- The plug-in end of a drone's arm: it enters a socket on the body by hand, and a captive collar holds it.
- Datum: the socket's end face, z outward along the arm.
- Socket: bore 32 H7 to 26.5 mm deep, then 31 mm to 37.5 mm. A 3.1 mm key slot is open at the face and 10.5 mm deep.
- Collar: M42 x 1.5 thread; its lip, 37.3 mm in bore, lies from z = 3 to 7 and pulls inward. It must not shake loose.
- Arm tube: 32.4 mm inside, starts at z = 26, with two M2.5 cross screws 8 mm further out.
- Electrical plug at the inner end: body 26.2 mm, rim 30 x 1 mm, with a 3 mm key 2 mm long. Its wires run through.
- Clocking, seen from the arm's outer end with the key slot at 12 o'clock: the plug's key at 3 o'clock, the cross screws at 3 and 9.
- Load: 54 N upward at z = 468.
- Rain must stay out. 600 a year.

Spigot, seal and tenon are round and on one axis, so the piece is turned, from 6061-T6 tube, and hard anodised because it slides each time the aircraft is rigged.

The 31.96 mm spigot is 35 mm long, nose included. A 40 x 3 mm flange meets the socket's face and takes the collar's pull. A 3 mm pin, pressed in at z = -8, runs in the key slot.

The seal sits on a reduced nose, in a 28.4 mm groove. Its 1.5 mm O-ring passes freely through the 32 mm bore and is squeezed only over the last few millimetres. A second O-ring, in a 34.65 mm groove under the collar's lip, is squeezed 12% and brakes it.

Bending is 25 N m; the weakest section, at that groove, sees about 22 MPa. The tenon is 32.1 mm, leaving a glue gap. It stays thick where the screws are tapped, then thins to 1 mm.

CAD program (FreeCAD, mm):

```python
"""Arm spigot."""

import FreeCAD as App
import Part
from FreeCAD import Vector

BOND = 0.3  # glue gap on a diameter
LEAD_IN = 0.5
SLEEVE_D, SLEEVE_L = 37, 26
TUBE_D = 34
TUBE_WALL = 0.8
SPIGOT_D, SPIGOT_L, FLANGE_D, FLANGE_T = 31.96, 35, 40, 3
TENON_D, TENON_L, TENON_BORE, TENON_BORE_FROM = TUBE_D - 2 * TUBE_WALL - BOND, 40, 30, 37
SLEEVE_RECESS = (32, 2, 23)  # diameter, from, to
CROSS_SCREW_AT = 8
KEY_HOLE = 2.98
KEY_AT = -8
KEY_SLOT_W = 3.1
SEAL_BORE_FROM = -26.5
SEAL_NOSE_D = 30.9
SEAL_AT = -30.5
SEAL_GROOVE_D = 28.4
SEAL_GROOVE_W = 2
BRAKE_AT, BRAKE_GROOVE_D = 5, 34.65  # a greased O-ring under the collar's lip, squeezed by an eighth, keeps it from shaking loose
CONNECTOR_SEAT = 26.5
CONNECTOR_NOTCH = 2.2


def half_section(*points):
    """The outline (radius, z) of a round piece, to be revolved about Z."""
    corners = [Vector(r, 0, z) for r, z in points]
    return Part.Face(Part.makePolygon(corners + corners[:1]))


end, seal = SLEEVE_L + TENON_L, (SEAL_AT - SEAL_GROOVE_W / 2, SEAL_AT + SEAL_GROOVE_W / 2)
brake = (BRAKE_AT - SEAL_GROOVE_W / 2, BRAKE_AT + SEAL_GROOVE_W / 2)
spigot = half_section(
    (CONNECTOR_SEAT / 2, -SPIGOT_L), (SEAL_NOSE_D / 2 - LEAD_IN, -SPIGOT_L), (SEAL_NOSE_D / 2, 3 * LEAD_IN - SPIGOT_L),
    (SEAL_NOSE_D / 2, seal[0]), (SEAL_GROOVE_D / 2, seal[0]), (SEAL_GROOVE_D / 2, seal[1]), (SEAL_NOSE_D / 2, seal[1]),
    (SEAL_NOSE_D / 2, SEAL_BORE_FROM - LEAD_IN), (SPIGOT_D / 2, SEAL_BORE_FROM + LEAD_IN),
    (SPIGOT_D / 2, 0), (FLANGE_D / 2, 0), (FLANGE_D / 2, FLANGE_T), (SLEEVE_D / 2, FLANGE_T),
    (SLEEVE_D / 2, brake[0]), (BRAKE_GROOVE_D / 2, brake[0]), (BRAKE_GROOVE_D / 2, brake[1]), (SLEEVE_D / 2, brake[1]),
    (SLEEVE_D / 2, SLEEVE_L - LEAD_IN), (SLEEVE_D / 2 - LEAD_IN, SLEEVE_L), (TENON_D / 2, SLEEVE_L),
    (TENON_D / 2, end - LEAD_IN), (TENON_D / 2 - LEAD_IN, end), (TENON_BORE / 2, end),
    (TENON_BORE / 2, TENON_BORE_FROM + 2), (CONNECTOR_SEAT / 2, TENON_BORE_FROM),
).revolve(Vector(0, 0, 0), Vector(0, 0, 1), 360)
spigot = spigot.cut(Part.makeCylinder(
    SLEEVE_RECESS[0] / 2, SLEEVE_RECESS[2] - SLEEVE_RECESS[1], Vector(0, 0, SLEEVE_RECESS[1])))
spigot = spigot.cut(Part.makeCylinder(KEY_HOLE / 2, SPIGOT_D, Vector(0, 0, KEY_AT), Vector(0, 1, 0)))
spigot = spigot.cut(Part.makeCylinder(
    2.5 / 2, TUBE_D, Vector(-TUBE_D / 2, 0, SLEEVE_L + CROSS_SCREW_AT), Vector(1, 0, 0)))

# notch for the plug's key
half_w = KEY_SLOT_W / 2
notch_top = CONNECTOR_NOTCH - SPIGOT_L
notch_bottom = -CONNECTOR_NOTCH - SPIGOT_L
a = Vector(0, -half_w, notch_bottom)
b = Vector(0, half_w, notch_bottom)
c = Vector(0, half_w, notch_top - half_w)
d = Vector(0, -half_w, notch_top - half_w)
notch = Part.Wire([
    Part.LineSegment(a, b).toShape(),
    Part.LineSegment(b, c).toShape(),
    Part.Arc(c, Vector(0, 0, notch_top), d).toShape(),
    Part.LineSegment(d, a).toShape(),
])
spigot = spigot.cut(Part.Face(notch).extrude(Vector(SPIGOT_D, 0, 0)))

result = spigot
Part.show(result)
```
